In each lever's rose on an entrance door, a turning piece joins the 8 mm square spindle to the return spring and gives the lever a firm foot. Heights are from the door's face. Below is a fixed plastic bush, 16.2 mm in bore and 19.4 mm outside at its top, open from 1.5 to 8 mm; above is the cover, with its underside at 10 mm, its top at 11.5 mm and an opening of 34.6 mm. The lever's round foot, 20 mm in diameter, stands at 9.5 mm and should be located sideways, and the spring's legs, 4 mm apart and 3 to 8 mm up, need a driver between radii of 13 and 19 mm. A pull on the far lever can press the foot down with 3,000 N. 8,000 a year, chrome to match the lever.

The foot's load should go straight into the bush. The hub is therefore only 1.5 mm thick between them, and the 20 mm foot overlaps the bush's whole ring, so the metal is squeezed rather than bent.

It is die-cast in zinc, polished and chromed, because its rim shows around the lever. A 16 mm spigot runs in the bush and stops 0.5 mm above its floor. A 38 mm flange lies under the cover with 0.2 mm of play. The 34 mm rim rises 1 mm out of the opening and forms a recess 3 mm deep that locates the foot.

The spring's driver is a round lug, 4 mm in diameter, 16.5 mm from the axis and reaching down to 3.3 mm. The square socket is 8.1 mm at its upper end and widens downward for draft, which also leads the spindle in.

The model, in CadQuery:

```python
"""Hub."""

import math

import cadquery as cq

SQUARE, SQUARE_R = 8, 0.5  # EN 1906 spindle
ROSE_H = 11.5
WALL = 1.5
BASE_T = 3
SPIGOT = 16
BUSH_H = 8
HUB_D = 34
HUB_H = 12.5
LUG_W = 4
COIL_R = 11.5
NECK_FOOT, LEVER_SEAT = 20, HUB_H - 3  # the neck stands in a recess of its hub


def socket(z, depth, draft=1.8, play=0.1):
    """A square hole for the spindle, from z to its narrow end at z + depth."""
    flare = depth * math.tan(math.radians(draft))
    side = SQUARE + play
    wide = cq.Sketch().rect(side + 2 * flare, side + 2 * flare).vertices().fillet(SQUARE_R + flare)
    narrow = cq.Sketch().rect(side, side).vertices().fillet(SQUARE_R)
    return (
        cq.Workplane("XY", origin=(0, 0, z))
        .placeSketch(wide, narrow.moved(cq.Location(cq.Vector(0, 0, depth))))
        .loft(ruled=True)
    )


def rotor(d):
    """A disc that turns in a rose: its spigot runs in the base and its flange lies under the cover."""
    flange = ROSE_H - WALL - 0.2
    return (
        cq.Workplane("XZ")
        .polyline([(0, 2), (SPIGOT / 2 - 0.1, 2), (SPIGOT / 2, BUSH_H), (d / 2 + 2, BUSH_H), (d / 2 + 2, flange),
                   (d / 2, flange), (d / 2 - 0.1, HUB_H), (0, HUB_H)])
        .close()
        .revolve(360, (0, 0, 0), (0, 1, 0))
        .edges(cq.selectors.RadiusNthSelector(3))  # the foot of the hub on the flange
        .fillet(0.4)
        .faces(">Z")
        .edges()
        .fillet(1)
    )


# the lug that winds the return spring
lug_h = BUSH_H - BASE_T - 0.3
lug = (
    cq.Workplane("XY", origin=(0, COIL_R + 5, BASE_T + 0.3))
    .circle(LUG_W / 2 - lug_h * math.tan(math.radians(0.6)))
    .workplane(offset=lug_h)
    .circle(LUG_W / 2)
    .loft(ruled=True)
)

recess_h = HUB_H - LEVER_SEAT
recess = (
    cq.Workplane("XY", origin=(0, 0, LEVER_SEAT))
    .circle(NECK_FOOT / 2 + 0.1)
    .workplane(offset=recess_h)
    .circle(NECK_FOOT / 2 + 0.1 + recess_h * math.tan(math.radians(1)))
    .loft(ruled=True)
)

result = rotor(HUB_D).union(lug).cut(recess).cut(socket(2, LEVER_SEAT - 2))
```
